This lid closes the long open side of a belt housing, so that nobody touches the running belt and chips stay out. Datum: the middle of the housing's front edges.

- The housing is a channel 177 mm long and 64.5 wide outside. Over the last 12.4 mm before the front its outer walls are set back by 1.4 mm a side, with the front corners bevelled by 1 mm.
- Four M2.5 threads in the front edges, at ±28.2 across and ±75 along, for pan head screws.
- Flat caps lie against both end faces of the housing and reach 1 mm past the front edges. The lid fits between them.
- Its sides should finish flush with the housing.
- It comes off to change or tension the belt.
- 1,500 a year.

A shallow channel in 1 mm sheet does this with two folds. I cut 5052-H32 by laser, since it bends at a 1 mm inside radius without cracking, and that radius clears the housing's bevelled corners.

At 64.5 mm wide the sides lie flush, with 0.4 mm between them and the set-back walls. The sides are 13 mm high outside, so 12 inside, and stop 0.4 mm short of the step. The lid therefore always seats on the front edges, where the screws pull. A length of 176.6 leaves 0.2 mm to each cap.

The screw holes are 2.9 mm. Their edges lie only 0.6 mm from where the bend begins, so folding would pull them out of round. They are drilled after folding.

The part in FreeCAD (millimetres):

```python
"""Housing lid. A shallow channel; its outer face lies on z = 0."""

import FreeCAD as App
import Part
from FreeCAD import Vector

CLEAR = {2.5: 2.9, 3: 3.4, 4: 4.5}  # ISO 273 medium
SHEET = 1
HOUSING_L = 177
HOUSING_W = 64.5
LID_L = HOUSING_L - 0.4
LID_SKIRT = 13
LID_R = 1
LID_SCREW_Y = 28.2
LID_SCREW_PITCH = 150


def grid(pitch_a, pitch_b, count_a=2, count_b=2):
    return [((i - (count_a - 1) / 2) * pitch_a, (k - (count_b - 1) / 2) * pitch_b) for i in range(count_a) for k in range(count_b)]


LID_SCREWS = grid(2 * LID_SCREW_Y, LID_SCREW_PITCH)


def hole(x, y, top, d, depth):
    return Part.makeCylinder(d / 2, depth, Vector(x, y, top - depth))


def block(width, length, height, bottom, radius):
    """Box centred on the z axis, its two long bottom edges rounded."""
    box = Part.makeBox(width, length, height, Vector(-width / 2, -length / 2, bottom))
    edges = [e for e in box.Edges
             if abs(e.CenterOfMass.z - bottom) < 0.01 and abs(e.CenterOfMass.x) > width / 2 - 0.01]
    return box.makeFillet(radius, edges)


outside = block(HOUSING_W, LID_L, LID_SKIRT, 0, LID_R + SHEET)
# The inside runs out past both ends and the top
inside = block(HOUSING_W - 2 * SHEET, LID_L + 2, 2 * LID_SKIRT, SHEET, LID_R)
lid = outside.cut(inside)
lid = lid.cut([hole(x, y, SHEET, CLEAR[2.5], SHEET) for x, y in LID_SCREWS])

result = lid.removeSplitter()
Part.show(result)
```
